- Body of a toy rider: it carries the head, and fuzzy wire stems wound round it make arms and legs.
- Datum: the deck's top and the torso's front face.
- A steel strip, 6 mm wide, lies against the front face. Its foot runs below the torso, 1.2 mm thick with a 0.6 mm bend radius. One M2 × 6 bolt joins them 16.4 mm up; strip and nut take 3.4 mm of it.
- A screw head on that foot begins 2.5 mm behind the front face.
- Head: a 30 mm foam ball, centre 75 mm up and 6 mm back, pushed on and glued.
- Leg stem wound at 25 to 30 mm up, arm stem at 51 to 57 mm. The legs must not slide down as they pedal.
- Push on the head: 1 N.
- 50,000 a year, handled by children.

The leg stem needs something wider below it, so I draw the body as a spoon with its bowl down. The bowl is 13.4 mm wide, the waist 8.2 mm and the shoulders 11.3 mm. The leg stem sits above the bowl, which stops it sliding down.

It is 2 mm thick. That clears the screw head by 0.5 mm and, with 3.4 mm for strip and nut, suits a 6 mm bolt. The lower tip starts 1.8 mm above the deck, just over the strip's bend. From there it is 65.9 mm long, so its round top goes about 7 mm into the foam ball.

Beech is plenty: at the 2.2 mm bolt hole a push of 1 N gives about 8 MPa, and the wood bears some ten times that along its grain. The outline is all smooth arcs, so a router cuts it from thin board in one pass round and drills the hole in the same clamping. The router leaves square edges, though, with splinters on them that can prick a child, so the bodies are then tumbled with abrasive until the edges are round to a radius of about 0.3 mm.

The model, in CadQuery:

```python
"""Torso, lying flat: X runs up the body from the bowl's tip, Z back from its front face.

TORSO_Z (the tip) and TORSO_BOLT_Z are heights above the deck's underside, which is 6 mm below its top.
"""

import math

import cadquery as cq

ROD_D = 2.0
PLAY = 0.2  # of the bolt in its hole
RUN_BORE = ROD_D + PLAY
TORSO_Z = 7.8
TORSO_T = 2.0
TORSO_EDGE_R = 0.3  # tumbled, to take off the router's splinters
TORSO_BOLT_Z = 22.4
TORSO_ARCS = [(4.5, 58), (19, 32), (30, 14), (-58, 14), (-70, 8), (90, 8), (40, 8)]  # radius and turn, from the bowl's tip up


def torso_edge():
    """The arcs of an ice-cream spoon along X: one edge from the tip of its bowl, then the round far end."""
    x, y, heading = 0.0, 0.0, math.radians(90)
    points = [(x, y)]
    for radius, turn in TORSO_ARCS:
        half = math.radians(turn) / 2
        chord = 2 * abs(radius) * math.sin(half)
        bend = -half if radius > 0 else half
        x += chord * math.cos(heading + bend)
        y += chord * math.sin(heading + bend)
        heading += 2 * bend
        points.append((x, y))

    edge = cq.Workplane("XY").moveTo(*points[0])
    for point, (radius, _) in zip(points[1:], TORSO_ARCS):
        edge = edge.radiusArc(point, radius)
    edge = edge.tangentArcPoint((x, -y), relative=False)
    for (px, py), (radius, _) in zip(points[-2::-1], TORSO_ARCS[::-1]):
        edge = edge.radiusArc((px, -py), radius)
    return edge.close()


torso = torso_edge().extrude(TORSO_T)
torso = torso.faces("|Z").edges().fillet(TORSO_EDGE_R)  # before the hole, whose edges lie under strip and nut
torso = (
    torso.faces(">Z")
    .workplane(origin=(TORSO_BOLT_Z - TORSO_Z, 0, TORSO_T))
    .hole(RUN_BORE)
)

result = torso
```
